For the thumb of a camera-sensing robot hand we need the soft pad that the camera looks into. One per hand, 500 a year.

From the thumb's end joint, with z toward the tip and −y toward the pad side: the metal has a ledge at z 10.8, with an inner corner of 3 mm radius, and from there a flat seat at y 3.3. At z 25.5 the seat bends back, over a 5 mm radius, and leans away by 28° along a nail that ends at z 32.5. The nail is about 17.5 mm wide at z 20 and 14 mm at z 28. The camera's window, 13 mm across, lies flush in the seat at z 17.8.

The thumb presses against the fingers with 10 N, often with its very end, and gets knocked with 25 N. The camera has to see every touch, but no daylight. The nail's edge should stay free. Worn pads are changed in the field.

Touches at the very end matter here, so the pad has to reach past the flat seat. Its back follows the bend and leans on the nail, and it ends at z 29.2. The last 3.3 mm of nail stand free.

I mould it in clear silicone. Markers and an opaque silicone skin go on the outside, so the camera sees the markers move and no daylight. But a flat window would miss the very end and the flanks: behind it no ray leans more than 45° in silicone, so the camera's view of the face stops near z 26, and the markers on the last 3 mm are hidden, as are those on the 5 mm or more of each flank next to the seat. So the pad has a hollow for a clear dome that rises from the window, a ball 7 mm across on a 6 mm neck. I ask the window's designer for that dome, with a wall of 0.6 mm and a 5 mm bore in its neck, and the camera's designer for a 240° lens, made to order, that looks straight out from the ball's middle, 4.2 mm before the seat. From there the pad's end lies 28° behind the lens and the flanks' edges 27°, of the 30° that it sees. The ball reaches just past those 30° before the neck begins, so it bends none of these rays. The silicone stretches by about a sixth to pass the ball, off its mould and onto the dome. Silicone adhesive in a 0.03 mm gap holds it to ledge, seat, nail and dome, and it can be cut off when worn; over the dome it is peeled off, since a blade would scratch that. The window's foot reaches 2.5 mm into the round of the ledge's corner, where the pad stands off the glass by up to 1.4 mm; the adhesive has to be clear and fill that gap without bubbles. A drop of it goes into the dome's hollow first, to drive the air out as the pad is pushed on.

At the ledge it is as wide as the metal, about 18 mm. Further up it draws in faster than the nail, to 16.2 mm at z 20, and the nail shows as a rim behind it. Over the window it is about 10.6 mm deep, of which 2.9 mm lie before the dome. From there the face curves back steadily to the tip, so that a fingertip meets a round surface at any angle of the thumb.

The part in build123d (millimetres):

```python
"""Thumb gel."""

import math
from build123d import *

FAR = 60
FIT = 0.03  # the adhesive's gap
TIP_ROWS = [  # height, half width, palm side, back, widest line, fullness of the back
    (-6, 8.3, -8.9, 11, 1, 3.4), (-2, 9, -9.2, 11.2, 1, 3.4), (2, 9.15, -9.4, 11.2, 0.8, 3.3), (6, 9.1, -9.6, 10.9, 0.5, 3),
    (10, 9.1, -9.7, 10.1, 0.5, 2.7), (14, 9, -9.6, 9.2, 0.5, 2.5), (18, 8.8, -9.1, 8.3, 0.5, 2.4), (21.5, 8.3, -7.6, 7.5, 0.9, 2.3),
    (24, 7.6, -5.2, 6.9, 2, 2.3), (25.8, 6.7, -1.7, 6.4, 3.1, 2.3), (27, 5.7, 1.8, 6.1, 4.1, 2.3), (28.3, 4, 3.5, 5.7, 4.6, 2.2), (29.1, 1.4, 4.4, 5.3, 4.85, 2),
]
TIP_FULL = 2.15  # of the palm side
GEL_FOOT, GEL_Y, GEL_CORNER = 10.8, 1.5, 3
THUMB_GEL_ROWS = [
    (6, 9.1, -8.4, 11, 0.8, 3), (11, 9.05, -8.3, 10.9, 1.2, 2.7), (16, 8.7, -7.7, 10, 2.8, 2.5), (20, 8.1, -6.9, 9, 3.3, 2.4), (23.5, 7.1, -5.4, 8, 3.4, 2.3),
    (26, 5.9, -3.3, 7.3, 3.8, 2.2), (27.9, 4.1, -0.3, 6.8, 4.7, 2.1), (28.9, 2.2, 2.5, 6.3, 5.2, 2), (29.2, 0.9, 4.2, 5.9, 5.3, 2),
]
THUMB_SEAT, NAIL_FACE = 3.3, [(25.5, 5), (8.5, 35.3)]  # where the thumb's gel lies; the height and radius at which that face bends back, and y and z of a point that it leans toward, beyond the nail's end
LENS_Z, LENS_OUT, DOME_D, NECK_D = 17.8, 4.2, 7, 6  # the camera's lens, and how far before the seat it stands; the clear dome round it is a ball on a neck


def turn(angle):
    return math.cos(math.radians(angle)), math.sin(math.radians(angle))


def outline(points, plane=Plane.XY):
    """A polygon; a third number rounds that corner."""
    with BuildSketch() as sketch:
        Polygon(*[p[:2] for p in points], align=None)
        for u, v, radius in (p for p in points if len(p) > 2):
            fillet(sketch.vertices().sort_by_distance((u, v, 0))[0], radius)
    return plane * sketch.sketch


def oval(z, x0, x1, y0, y1, mid, front, back, angle):
    """A point of a section that is widest at mid; front and back say how full it is (2 is an ellipse)."""
    c, s = turn(angle)
    full, depth = (back, y1 - mid) if s > 0 else (front, mid - y0)
    r = (abs(c) ** full + abs(s) ** full) ** (-1 / full)
    return Vector((x0 + x1) / 2 + (x1 - x0) / 2 * r * c, mid + depth * r * s, z)


def ring(points):
    return Wire([Edge.make_spline(points, periodic=True, parameters=list(range(len(points) + 1)))])


def tip_form(rows):
    return Solid.make_loft([ring([oval(z, -half, half, y0, y1, mid, TIP_FULL, back, 90 + 15 * k) for k in range(24)]) for z, half, y0, y1, mid, back in rows])


def gel_side(thumb, play):
    """All that lies before the gel's seat, from the side."""
    seat, (bend, end) = THUMB_SEAT if thumb else GEL_Y, NAIL_FACE
    face = [(seat, *bend), end, (end[0], FAR)] if thumb else [(seat, FAR)]
    return outline([(-FAR, GEL_FOOT + play), (seat - play, GEL_FOOT + play, GEL_CORNER - play), *[(y - play, *rest) for y, *rest in face], (-FAR, FAR)], Plane.YZ)


thumb = True

with BuildPart() as gel:
    add(tip_form(THUMB_GEL_ROWS if thumb else TIP_ROWS))
    extrude(gel_side(thumb, FIT), amount=FAR, both=True, mode=Mode.INTERSECT)
    with Locations(Plane((0, THUMB_SEAT - LENS_OUT, LENS_Z), z_dir=(0, 1, 0))):  # the hollow for the dome
        Cylinder(NECK_D / 2 + FIT, LENS_OUT, align=(Align.CENTER, Align.CENTER, Align.MIN), mode=Mode.SUBTRACT)
        Sphere(DOME_D / 2 + FIT, mode=Mode.SUBTRACT)

result = gel.part
```
